We need the right front roof panel of a power housing that has a crane turret standing through it. It must come off for service while the turret stays on; the turret's base leaves 61 mm above the roof.

Datum is the slew axis, x rearward, y to the right. The slewing drive is 540 mm across. The front wall's face is at x -380, and the next panel begins at x 441. A cross bow with a sealing strip lies under that seam and carries the edges of both panels. The left-hand panel meets yours at y 0. The side wall's top lip reaches out to y 960.

M5 nuts wait in the lip at y 936, x -300, 40 and 400, and in the front ledge at x -360, y 300 and 600. A 130 mm push-in lid covers the tank filler at (-190, 780), and a beacon with an M22 stud stands at (80, 860). It sits in rain; nobody steps on it. 100 a year.

A panel with a closed hole round the drive could not come off under the turret. So the roof is split through the slew axis, and this half has a half-round cut-out, open at the inner edge. It is lifted clear and drawn out to the right.

The cut-out has a radius of 276 mm and clears the drive by 6 mm. The sheet measures 819 x 956.5 mm. That leaves 2 mm to the rear panel, 3 mm to the edge of the side lip and half a millimetre to the middle line.

It stays flat, so a small lift is enough before it slides out. DC01 sheet of 2 mm is enough, since it rests on its supports and carries no one. Five 5.5 mm holes meet the M5 nuts. A 130 mm hole takes the filler's lid and a 22.5 mm hole the beacon. One laser cutting gives the outline and all the holes. It leaves the edges sharp, and hands lift the panel by them, so every edge of both faces is broken by 0.3 mm after cutting. Then it is painted all over, since bare DC01 rusts in the rain.

CAD program (build123d, mm):

```python
"""Front roof right. The slew axis stands at x = 560 (SLEW_X), y = 0; z = 0 is the underside."""

import math
from build123d import *

DECK_FRONT = 180
DECK_REAR = 1820
SLEW_X = 560
SKIN = 2
ROOF_Y = 960
ROOF_SPLIT = 1000
EDGE_BREAK = 0.3  # the chamfer on the cut edges, by which hands lift the panel
AERIAL_AT = (900, -600)
BEACON_AT = (640, 860)
FILLER_HOLE = 130
TANK_X = 570
TANK_Y = 570
TANK_NECK = (-200, 210)
SLEW_R = 270
CLEAR = {3: 3.4, 5: 5.5, 6: 6.6, 8: 9, 10: 11, 12: 13.5, 16: 17.5}
CUT = Mode.SUBTRACT


def joined(arcs):
    """A face bounded by arcs (start, middle, end) and the straight lines between them."""
    edges = []
    for (a, m, b), following in zip(arcs, arcs[1:] + arcs[:1]):
        if (a - b).length > 1e-6:
            edges.append(Edge.make_three_point_arc(a, m, b))
        if (b - following[0]).length > 1e-6:
            edges.append(Edge.make_line(b, following[0]))
    face = Face(Wire(edges))
    return face if face.normal_at().Z > 0 else -face


def outline(*corners):
    """A polygon of corners (x, y) or (x, y, fillet radius)."""
    points, arcs = [Vector(c[0], c[1]) for c in corners], []
    for k, corner in enumerate(corners):
        p, r = points[k], corner[2] if len(corner) > 2 else 0
        a, b = (points[k - 1] - p).normalized(), (points[(k + 1) % len(points)] - p).normalized()
        half = math.acos(max(-1, min(1, a.dot(b)))) / 2
        arcs.append((p + a * (r / math.tan(half)), p + (a + b).normalized() * (r / math.sin(half) - r), p + b * (r / math.tan(half))) if r else (p, p, p))
    return joined(arcs)


def holes(d, *points):
    """Round holes in the open sketch."""
    with Locations(*points):
        Circle(d / 2, mode=CUT)


def over_tank(side, spot):
    """A place on a tank's lid or floor, in the machine's x and y."""
    return TANK_X + spot[0], side * (TANK_Y + spot[1])


ROOF_SCREW_Y, ROOF_ENDS = ROOF_Y - 24, (DECK_FRONT + SKIN + 18, DECK_REAR - SKIN - 18)
ROOF_SCREW_XS, ROOF_END_YS = ((260, 600, 960), (1040, 1400, 1740)), (-600, -300, 300, 600)


def roof_screws(k):
    return [(x, s * ROOF_SCREW_Y) for x in ROOF_SCREW_XS[k] for s in (-1, 1)] + [(ROOF_ENDS[k], y) for y in ROOF_END_YS]


def roof_sheet(x0, x1, y0=-ROOF_Y + 3, y1=ROOF_Y - 3):
    return outline((x0, y0), (x1, y0), (x1, y1), (x0, y1))


side = 1

with BuildPart() as part:
    with BuildSketch():
        add(roof_sheet(DECK_FRONT, ROOF_SPLIT - 1, side * 0.5, side * (ROOF_Y - 3)))
        holes(2 * SLEW_R + 12, (SLEW_X, 0))
        holes(FILLER_HOLE, over_tank(side, TANK_NECK))
        holes(CLEAR[5], *[p for p in roof_screws(0) if p[1] * side > 0])
        if AERIAL_AT[1] * side > 0:
            holes(16.5, AERIAL_AT)
        if BEACON_AT[1] * side > 0:
            holes(22.5, BEACON_AT)
    extrude(amount=SKIN)
    chamfer(part.edges().group_by(Axis.Z)[0] + part.edges().group_by(Axis.Z)[-1], EDGE_BREAK)  # under and upper face

result = part.part
```
